- Brings the light of three small lamps on a circuit board up to the top of a window cleaning robot, as one indicator dot.
- Datum: the board's top face, z 0, on the indicator's axis.
- Lamps: within a 5.5 circle, under 1.3 high.
- Deck: z 7.5 to 9.5, with a 4 mm hole on the axis. The dot should lie flush with the top.
- A push button's flange and a screw boss stand beside it; stay within 4.7 of the axis.
- The board is screwed up against the deck's bosses from below and can close on whatever lies between.
- Light should not stray into the body.
- Splashes and sunlight; 30,000 a year.

Clear PC, injection moulded, carries the light and stands knocks at the surface. It is a UV-stabilised grade, as plain PC yellows in sunlight.

The core starts 1.5 mm above the board, clear of the lamps, and ends flush with the deck. In the deck's hole it is 3.76 mm across, which leaves 0.12 mm all round.

A skirt 8.4 mm across stands on the board round the lamps. It carries the core at the right height and keeps the guide square, and its 5.8 mm inside clears them. Its shoulder ends 0.2 mm under the deck, so board and deck hold the guide without glue or screw, and tolerances can't bend the board. The skirt is clear too, and bare it would let light stray sideways into the body. So after moulding, the skirt's outside and the shoulder get a coat of matt black paint of a kind that doesn't attack PC, with the core masked. The shoulder needs it too, as the lamps also shine up between core and skirt. At 0.02 mm thick, the paint takes only a tenth of the 0.2 mm under the deck and stays within 4.22 mm of the axis.

The guide doesn't seal the deck's hole. Splashes can creep through the 0.12 mm gap and down the skirt to the board, so the board's designer is asked for a clear protective lacquer, 0.05 mm thick, over its tracks and the lamps' solder joints, but not on the button's switch or any plug. It should also cover the spots where the deck's bosses bear: then it lowers the board as much as it lifts the guide, and the dot stays flush, with the same play under the deck.

The mould parts at the skirt's foot, and the gate is there as well. That keeps both marks away from the two polished ends, where the light enters and leaves.

CAD program (CadQuery, mm):

```python
"""Light guide, on the indicator's axis. Heights are the robot's: the board's top face, z 0 in the brief, is at z 51.5 here."""

import cadquery as cq

WALL = 2
DECK_Z = 61
CEILING_Z = DECK_Z - WALL
LIGHT_D = 4
BUTTON_BOARD_TOP = 51.5

radius, end, shoulder = LIGHT_D / 2 - 0.12, BUTTON_BOARD_TOP + 1.5, CEILING_Z - 0.2
# Clear, UV-stabilised PC. The matt black paint on the skirt's outside and the shoulder, 0.02 thick, is not drawn
guide = (
    cq.Workplane("XZ")
    .polyline([(0, end), (radius - 0.3, end), (radius - 0.2, shoulder - 1.5), (2.8, shoulder - 1.5), (2.9, BUTTON_BOARD_TOP), (4.2, BUTTON_BOARD_TOP),
               (4.1, shoulder), (radius, shoulder), (radius, DECK_Z - 0.3), (radius - 0.3, DECK_Z), (0, DECK_Z)])
    .close()
    .revolve(360, (0, 0, 0), (0, 1, 0))
)

result = guide
```
